- Middle shaft of a two-stage gear drive in a toy car built by children. Distances run from the car's centre plane.
- Turns in plates on both sides, from 14 to 18 mm out, in 2.1 mm holes.
- Carries a gear, pressed on by the maker, and two collars pushed on by hand, 18.3 to 21.9 mm out. All have plain bores of 1.895 to 1.960 mm and must grip.
- The left plate is slid over the shaft's end together with the rest of that side. The front axle has entered 23 mm before home, and the cross pillars enter at 1 mm; this shaft should come clearly between them.
- The front wheels begin 32 mm out, opposite this shaft's ends.
- 1.6 mN m, 1,130 rpm, under 1 N of tooth force; damp hands and playgrounds.
- 20,000 a year.

Every part on this shaft grips by friction, so plain round wire is enough: drawn C45, cut to 50 mm and nickel plated against rust. The diameter is what needs care. Held to 1.984 to 2.010 mm, it is at least 0.024 mm tight in the largest bore.

It does not sit centred. The right end stops 23.5 mm from the centre plane, 1.6 mm past its collar. The left end reaches 26.5 mm, so it enters its plate 12.5 mm before home, well after the axle and well before the pillars. It still stays 5 mm clear of the wheel.

Both ends have a 0.3 mm chamfer, which finds the bearing and starts the collars.

CAD program (build123d, mm):

```python
"""Countershaft, along z. z = 0 is its own middle, 1.5 mm left of the car's centre plane; +z points left."""

from build123d import *

shaft_d = 2
lead_in = 0.3
counter_length = 50


def face_edges(part):
    """The edges of the shaft's two end faces."""
    levels = part.edges().group_by(Axis.Z)
    return levels[0] + levels[-1]


length = counter_length

with BuildPart() as shaft:
    Cylinder(shaft_d / 2, length)
    chamfer(face_edges(shaft), lead_in)

result = shaft.part
```
